Roof of a folding camera quadcopter, 50,000 a year, dry weather. Datum: floor under the rotors' centre; x forward, z up, mm.

- Lower shell: meets it at z 24.3 behind x −14, z 51.3 ahead of x 5, sloping between. 1.7 tapping screws at (±49, ±22.3) reach 3.6 past the joint.
- Arms: hinges at (±38, ±25), undersides at z 44 front, 17 rear; folded along the body they stand 10 high. Back each hinge screw's 8 mm flange, whose top is 9.7 above the arm's underside.
- Battery: leaves through the tail, 32 wide, top z 35.8. Hold down the tray above it, top z 37.3.
- Sensor, or a hatch: base 31.4 × 25 at (21.7, 0), seat z 59.4, socket 3 × 9. Hatch hooks at x 8.6 and 34.8 catch at z 50.6.
- Button: 11 × 7.4 at (−1.5, 0), over a switch at z 44.8.
- Satellite receiver: 1.4 screws at (55, ±11.5), z 53.6.
- Front blades sweep above z 61, rear blades above z 34, all beyond y ±26.

One thin cover has to locate many things, so I mould it in ABS with 1.2 mm walls and 0.7° of draft, pulled straight up from the stepped seam. The middle of the roof is a crowned band about 62 high; the shoulders fall away outward and stay under the blades.

The sensor's bay is sunk to z 59.4 and cut 0.15 a side over 31.4 × 25, with a slot for the socket. Two tongues hang from its floor to z 50.6, and the hatch's hooks catch under them. Round the button the wall runs down to z 52, a guide 10 deep, so that an off-centre push doesn't tip it off the switch.

Over each hinge a tube, 7.8 across with a 5.6 bore, ends 0.1 above the screw's flange. When a hand bends an arm, the flange meets the tube. Notches beside the hinges clear the folded arms. Two thin ribs at the tail hold the tray down, and two bosses carry the receiver.

The model, in CadQuery:

```python
"""Upper shell. The roof, with the module bay."""

import math
import cadquery as cq

WALL, TUB_WALL = 1.2, 1.4  # the lower shell carries the hinges
DRAFT = 0.7
PLAY = 0.2
BODY_SCREW, SMALL_SCREW = (1.7, 5, 1.35, 1.9, 3.2, 1.4), (1.4, 4, 1.1, 1.6, 2.7, 1.15)
HINGE_SCREW = (2, 8, 1.6, 2.2, 4, 1.4)
HINGE_X, HINGE_Y = 38, 25
ARM_OPEN = 62
ARM_FOLD = 110
FRONT_Z, REAR_Z = 44, 17  # undersides of the arms
ARMS = {"front left": (1, 1), "front right": (1, -1), "rear left": (-1, 1), "rear right": (-1, -1)}
ROOT_H = 7
FRONT_SEAM, REAR_SEAM = FRONT_Z + ROOT_H + 0.3, REAR_Z + ROOT_H + 0.3  # where the shells meet
SEAM_RAMP = (-14, 5)
SEAT_H = 2.8
BELLY_Z = REAR_Z - SEAT_H
FLOOR_Z = BELLY_Z + TUB_WALL
TAIL_X = -53
WAIST = 20.4
SEAM_LEAN = (FRONT_SEAM - REAR_SEAM) * math.tan(math.radians(DRAFT))
SHOULDER = [(76.4, 0, 60), (72.8, 18.5, 11), (61, 27.5, 30), (39, 33, 50), (20.5, 33, 4), (5.5, 15, 4)]
SPINE_PLAN = [(76.2, 0, 60), (73.1, 15.8, 0), (60, WAIST, 0), (TAIL_X, WAIST, 3.5)]
HIP = [(-19.5, WAIST, 2), (-25.5, 33, 3.5), (-44.5, 32.6, 5), (-52, 27, 5), (TAIL_X - 0.4, 18, 3)]
HIP_TOP = [(-20, 15, 0), (-27, 23.5, 3.5), (-43, 23, 5), (-48.5, 21, 3), (-50, 16, 1.5)]
HIP_EDGE_Z, HIP_TOP_Z = 30.5, 35
ROOF = [(-56, 14.6, 47.5), (-47, 15.2, 53.6), (-38, 15.7, 57.9), (-25, 16.2, 60.3), (-7, 16.6, 62.2), (10, 17, 62.4), (38, 17.2, 61.5), (56, 16.6, 60.5), (67, 15.6, 59), (73, 14.8, 56.8), (79, 13.8, 53)]
ROOF_CROWN, ROOF_BEVEL, ROOF_BLEND, EDGE_R = 0.6, 48, 2, 2
TAIL_SLOPE = [(-42.5, 58.5), (-49.5, 49), (TAIL_X - 0.3, 36)]  # (x, z)
WING = [(1, 0.3, 55), (21, 0.7, 55.8), (38, 0.8, 55.4), (54, 0.8, 54.3), (67, 0.6, 52.4), (79, 0.5, 47)]  # x, step at the crease, z at WING_Y
WING_Y, CREASE_IN = 33, 0.7
HATCH = (6, 37.4, 12.5, 2)  # from x, to x, half width, corner
BAY_Z = 59.4
BUTTON_X, BUTTON_L, BUTTON_W = -1.5, 11, 7.4
SHELL_SCREW = (49, 22.3)
PACK_W = 32
PACK_H = 20
PACK_Z = FLOOR_Z + PLAY
TUNNEL_HALF, TUNNEL_Z = PACK_W / 2 + 0.3, PACK_Z + PACK_H + 0.3
TRAY_Z = TUNNEL_Z + WALL
BUTTON_STOP = 52
BUTTON_GAP = 0.15
SOCKET_X, SOCKET = (HATCH[0] + HATCH[1]) / 2, (3, 9)
HOOK_IN = 2.6
HOOK_W = 4
HOOK_GAP = 0.15
HOOK_Z = 50.6
GPS_X, GPS_Z, GPS_SCREW = 55, 53.6, 11.5
ARM_W = 11
ARM_H = 10
JOURNAL_H = 8.9
WASHER_D, WASHER_T = 8, 0.8  # the hinge screw's own flange


def tan(degrees):
    return math.tan(math.radians(degrees))


def polar(r, degrees):
    return r * math.cos(math.radians(degrees)), r * math.sin(math.radians(degrees))


def rect(x0, x1, y0, y1, r=0):
    return [(x1, y0, r), (x1, y1, r), (x0, y1, r), (x0, y0, r)]


def pad(x, y, length, width, r=0):
    return rect(x - length / 2, x + length / 2, y - width / 2, y + width / 2, r)


def both(half):
    """A whole outline from its left half."""
    return [*half, *((x, -y, r) for x, y, r in reversed(half) if y)]


def outline(corners, z=0, inset=0):
    """The wire through anticlockwise corners (x, y, radius), moved in by inset."""
    points, bends = [cq.Vector(x, y, z) for x, y, _ in corners], []
    for k, p in enumerate(points):
        a, b = (p - points[k - 1]).normalized(), (points[(k + 1) % len(points)] - p).normalized()
        turn = math.atan2(a.cross(b).z, a.dot(b))
        inward = cq.Vector(-a.y - b.y, a.x + b.x, 0).normalized()
        corner = p + inward * (inset / math.cos(turn / 2))
        r = corners[k][2] and max(corners[k][2] - math.copysign(1, turn) * inset, 0.2)
        run = r * math.tan(abs(turn) / 2)
        middle = corner + inward * math.copysign(r / math.cos(turn / 2) - r, turn)
        bends.append((corner - a * run, middle, corner + b * run) if r else (corner,))
    edges = []
    for k, bend in enumerate(bends):
        edges += [cq.Edge.makeThreePointArc(*bend)] if len(bend) > 1 else []
        edges.append(cq.Edge.makeLine(bend[-1], bends[(k + 1) % len(bends)][0]))
    return cq.Wire.assembleEdges(edges)


def tiers(*levels):
    """A ruled solid through levels (corners, z, inset)."""
    return cq.Solid.makeLoft([outline(*level) for level in levels], True)


def prism(corners, z0, z1, draft=DRAFT, inset=0):
    """An outline drawn from z0 to z1, narrowing by its draft."""
    return tiers((corners, z0, inset), (corners, z1, inset + abs(z1 - z0) * tan(draft)))


def post(x, y, z0, z1, d, draft=DRAFT):
    """A round boss or core pin, d across at z0, narrowing toward z1."""
    plane = cq.Plane(origin=(x, y, z0), xDir=(0.6, 0.8, 0), normal=(0, 0, math.copysign(1, z1 - z0)))
    height = abs(z1 - z0)
    pin = cq.Solid.makeCone(d / 2, d / 2 - height * tan(draft), height) if draft else cq.Solid.makeCylinder(d / 2, height)
    return pin.moved(cq.Location(plane))


def group(*shapes):
    """Several shapes on one workplane, to add or cut together."""
    return cq.Workplane().newObject(list(shapes))


def roof(x):
    """Half width, height and slope of the roof's middle band."""
    line = cq.Edge.makeSpline([cq.Vector(*row) for row in ROOF], parameters=[row[0] for row in ROOF])
    point, along = line.positionAt(x, mode="parameter"), line.tangentAt(x, mode="parameter")
    return point.y, point.z, along.z / along.x


def spine(wall=0):
    """All below the crowned middle band of the roof and its bevels."""
    sections = []
    for x in range(-56, 80, 9):
        half, z, slope = roof(x)
        half, z = half - wall * tan(ROOF_BEVEL / 2), z - wall * math.hypot(1, slope)
        edge, foot = z - ROOF_CROWN, z - ROOF_CROWN - (26 - half) * tan(ROOF_BEVEL)
        out, down = polar(ROOF_BLEND, ROOF_BEVEL)
        top, low = (half - ROOF_BLEND, z - ROOF_CROWN * (1 - ROOF_BLEND / half) ** 2), (half + out, edge - down)
        sides = cq.Wire.makePolygon([cq.Vector(*p) for p in [(x, -low[0], low[1]), (x, -26, foot), (x, -26, 20), (x, 26, 20), (x, 26, foot), (x, *low)]])
        blends = [cq.Edge.makeBezier([cq.Vector(x, s * y, h) for y, h in (top, (half, edge), low)]) for s in (1, -1)]
        crown = cq.Edge.makeThreePointArc(cq.Vector(x, *top), cq.Vector(x, 0, z), cq.Vector(x, -top[0], top[1]))
        sections.append(cq.Wire.assembleEdges([crown, *blends, *sides.Edges()]))
    return cq.Solid.makeLoft(sections)


def rounded_rim(top, sides, radius, from_x):
    """What top and sides share, with the rim between them rounded."""
    solid, flank = top.intersect(sides).clean().Solids()[0], sides.Shells()[0]
    if radius <= 1:
        return solid
    rim = []
    for e in solid.Edges():
        middle = e.positionAt(0.5)
        if min(v.Z for v in e.Vertices()) > 52 and middle.x > from_x and abs(e.tangentAt(0.5).z) < 0.8:
            if flank.distance(cq.Vertex.makeVertex(*middle.toTuple())) < 1e-3:
                rim.append(e)
    return solid.fillet(radius, rim)


def wings(wall=0):
    """The shoulders, which stand proud of the middle band along two creases."""
    sections = []
    for x, step, low in WING:
        half, z, slope = roof(x)
        crease, drop = z - ROOF_CROWN + step - (step + 0.3) * wall / WALL, wall * math.hypot(1.06, slope)
        sag = (crease - low) / (WING_Y ** 2 - half ** 2)
        top = crease + sag * half ** 2 - drop
        rim = top - sag * 36 ** 2
        sides = cq.Wire.makePolygon([cq.Vector(x, -36, rim), cq.Vector(x, -36, 40), cq.Vector(x, 36, 40), cq.Vector(x, 36, rim)])
        arch = cq.Edge.makeBezier([cq.Vector(x, 36, rim), cq.Vector(x, 0, 2 * top - rim), cq.Vector(x, -36, rim)])
        sections.append(cq.Wire.assembleEdges([arch, *sides.Edges()]))
    dome = rounded_rim(cq.Solid.makeLoft(sections), prism(both(SHOULDER), FRONT_SEAM - 2, 68, inset=wall + SEAM_LEAN - 2 * tan(DRAFT)), EDGE_R - wall, 0)
    bands = []
    for z, ease in ((45, -0.4), (70, 0.4)):
        left = [cq.Vector(x, roof(x)[0] - CREASE_IN + ease - wall * 0.3, z) for x in range(-2, 80, 9)]
        right = [cq.Vector(p.x, -p.y, z) for p in reversed(left)]
        bands.append(cq.Wire.assembleEdges([
            cq.Edge.makeSpline(left),
            cq.Edge.makeLine(left[-1], right[0]),
            cq.Edge.makeSpline(right),
            cq.Edge.makeLine(right[-1], left[0]),
        ]))
    return cq.Workplane(obj=dome).cut(cq.Solid.makeLoft(bands, True))


def upper_skin(wall=0):
    """The upper shell's outside, or with a wall the room inside it."""
    low, lean = REAR_SEAM - 2, 2 * tan(DRAFT)
    slope = [(x + wall * 1.05, z) for x, z in TAIL_SLOPE]
    behind = (
        cq.Workplane("XZ", origin=(0, 40, 0))
        .moveTo(*slope[0])
        .threePointArc(slope[1], slope[2])
        .lineTo(slope[2][0] - 9, slope[2][1] - 9)
        .lineTo(slope[0][0] - 20, slope[0][1] + 4)
        .close()
        .extrude(80)
    )
    hip = both([(HIP[0][0] + 2.6, 15, 0), *HIP[1:]])
    return (
        cq.Workplane(obj=rounded_rim(spine(wall), prism(both(SPINE_PLAN), low, 66, inset=wall - lean), EDGE_R - wall, 73.3))
        .cut(behind)
        .union(wings(wall))
        .union(tiers((hip, low, wall - lean), (hip, HIP_EDGE_Z - wall * 0.6, wall + 0.1), (both(HIP_TOP), HIP_TOP_Z - wall, wall * 0.3)))
    )


def above_seam():
    (x0, x1) = SEAM_RAMP
    side = [(-90, REAR_SEAM), (x0, REAR_SEAM), (x1, FRONT_SEAM), (110, FRONT_SEAM), (110, 100), (-90, 100)]
    return cq.Workplane("XZ", origin=(0, 70, 0)).polyline(side).close().extrude(140)


def pairs(*points):
    return [(x, side * y) for x, y in points for side in (1, -1)]


def at_hinges(shape):
    """A feature drawn about the front left hinge, at all four."""
    out = []
    for sx, sy in ARMS.values():
        copy = shape if sx > 0 else shape.mirror("YZ")
        copy = copy if sy > 0 else copy.mirror("XZ")
        out.append(copy.translate(cq.Vector(sx * HINGE_X, sy * HINGE_Y, FRONT_Z if sx > 0 else REAR_Z)))
    return out


def beside_arm(angle, along, aside):
    return (*(a + b for a, b in zip(polar(along, angle), polar(aside, angle + 90))), 0)


def arm_notches():
    """Room in the upper shell for the full height of the folded arms."""
    shut, half = ARM_OPEN + ARM_FOLD, ARM_W / 2 + 0.3
    return at_hinges(prism([beside_arm(shut, 10, half), (-9.5, 16, 0), (-31, 16, 0), beside_arm(shut, 31, half)], ROOT_H - 1, ARM_H + 0.3, draft=3))


def tail_mouth(z0, z1):
    return prism(rect(-70, -47, -TUNNEL_HALF, TUNNEL_HALF), z0, z1, draft=-DRAFT)


def seam_z(x):
    return FRONT_SEAM if x > 0 else REAR_SEAM


SHELL_SCREWS = pairs(SHELL_SCREW, (-SHELL_SCREW[0], SHELL_SCREW[1]))


def bay(inset=0, floor=BAY_Z):
    x0, x1, half, r = HATCH
    return prism(rect(x0, x1, -half, half, r), floor, 68, draft=-DRAFT, inset=inset - 0.15)


def hooks():
    """For each hook of the hatch: the x of its outer face, and the way that its barb points."""
    return [(HATCH[0] + HOOK_IN, -1), (HATCH[1] - HOOK_IN, 1)]


def button_outline(z0, z1, inset=0):
    """The button's outline, which has its size in the roof's face."""
    return prism(pad(BUTTON_X, 0, BUTTON_L, BUTTON_W, 2), z0, z1, inset=inset - (roof(BUTTON_X)[1] - z0) * tan(DRAFT))


def button_window():
    return button_outline(BUTTON_STOP - 1, 64, -BUTTON_GAP)


_, length, pilot, _, _, _ = BODY_SCREW
flange_tube = post(0, 0, JOURNAL_H + WASHER_T + 0.1, 22, WASHER_D - 0.2, -0.6).cut(post(0, 0, ROOT_H, 23, HINGE_SCREW[4] + 1.6, 0.6))
room = (
    upper_skin(WALL)
    .cut(group(*(post(x, y, seam_z(x) + 12, seam_z(x) - 3, 4.1 if x > 0 else 5.8) for x, y in SHELL_SCREWS)))
    # the bay, and the button's guide
    .cut(group(bay(-WALL, BAY_Z - WALL), prism(pad(BUTTON_X, 0, BUTTON_L + 2.8, BUTTON_W + 2.8, 3), BUTTON_STOP, 66, draft=-DRAFT)))
    .cut(group(*(post(GPS_X, y, 63, GPS_Z, 3.5) for y in (GPS_SCREW, -GPS_SCREW))))
    # hold the tray's tail down
    .cut(group(*(prism(rect(-56, -48, y - 0.5, y + 0.5), TRAY_Z, 56, draft=-0.6) for y in (9, -9))))
    # tubes that back the hinge screws' flanges when a hand or a landing bends an arm
    .cut(group(*at_hinges(flange_tube)))
)
shell = (
    upper_skin()
    .cut(room)
    .intersect(above_seam())
    # the hatch's catches
    .union(group(*(prism(pad(x + way * (HOOK_GAP + 0.6), 0, 1.2, HOOK_W + 1), HOOK_Z, BAY_Z - 0.5, draft=-0.6) for x, way in hooks())))
    .cut(group(*arm_notches(), tail_mouth(TUNNEL_Z, 20)))
    .cut(group(bay(), button_window()))
    .cut(prism(pad(SOCKET_X, 0, *SOCKET), BAY_Z - 2, BAY_Z + 1, 0, inset=-0.05))
    .cut(group(*(prism(pad(x - way * 1.1, 0, 2.2, HOOK_W + 0.6), BAY_Z - 2, BAY_Z + 1, 0) for x, way in hooks())))
    .cut(group(*(post(x, y, seam_z(x), seam_z(x) + length + (-0.7 if x > 0 else 2.4), pilot, 0) for x, y in SHELL_SCREWS)))
    .cut(group(*(post(GPS_X, y, GPS_Z, GPS_Z + SMALL_SCREW[1] + 1.1, SMALL_SCREW[2], 0) for y in (GPS_SCREW, -GPS_SCREW))))
)

result = shell
```
